Toothed sectors between the two jaws of a demolition grapple make them close together, and stones must be kept out of the teeth from below. This part is that shield. The datum is the point midway between the jaw pins, which are 56 mm to either side. The teeth sweep a radius of 62.8 mm round each pin. Two 12 mm frame cheeks, outer faces 244 mm apart, end in flats 28 mm wide, 57 mm below the pins; the part is carried there. When the jaws shut, their edges come to 29 mm from the middle at that height. The heaviest lump, 250 kg, may come to rest on the part. One per machine makes 12 a year.

A flat bar across the two cheeks closes the gap under the teeth, so the part is a strip of S355, 50 x 244 x 8 mm, laser-cut and welded to the cheeks' lower ends. Its length matches their outer faces.

The width is nearly all that the room allows. At its edges, 25 mm from the middle, the teeth sweep down to 54.6 mm below the pins, and the bar's top is at 57 mm: 2.4 mm clear. The shut jaws pass about 4 mm away.

A 250 kg lump weighs 2.5 kN. In the middle of the 220 mm between the cheeks, with the ends taken as free, it causes about 250 MPa; the welded ends lower that. The bar would give way at about 10 kN in the middle, so it is a shield against falling stones, and the grapple shouldn't be driven down onto a single one.

The model, in CadQuery:

```python
"""Sector guard, drawn about its own middle, which lies 61 mm below the point midway between the jaw pins. x runs from pin to pin, y along the pins, z up."""

import cadquery as cq

GRAPPLE_INSIDE = 110
GRAPPLE_T = 12
JAW_PIN = (40, 2 * (GRAPPLE_INSIDE + GRAPPLE_T))
SECTOR_GUARD = (50, 8)

length = SECTOR_GUARD[0]
width = JAW_PIN[1]
thickness = SECTOR_GUARD[1]

result = cq.Workplane("XY").box(length, width, thickness)
```
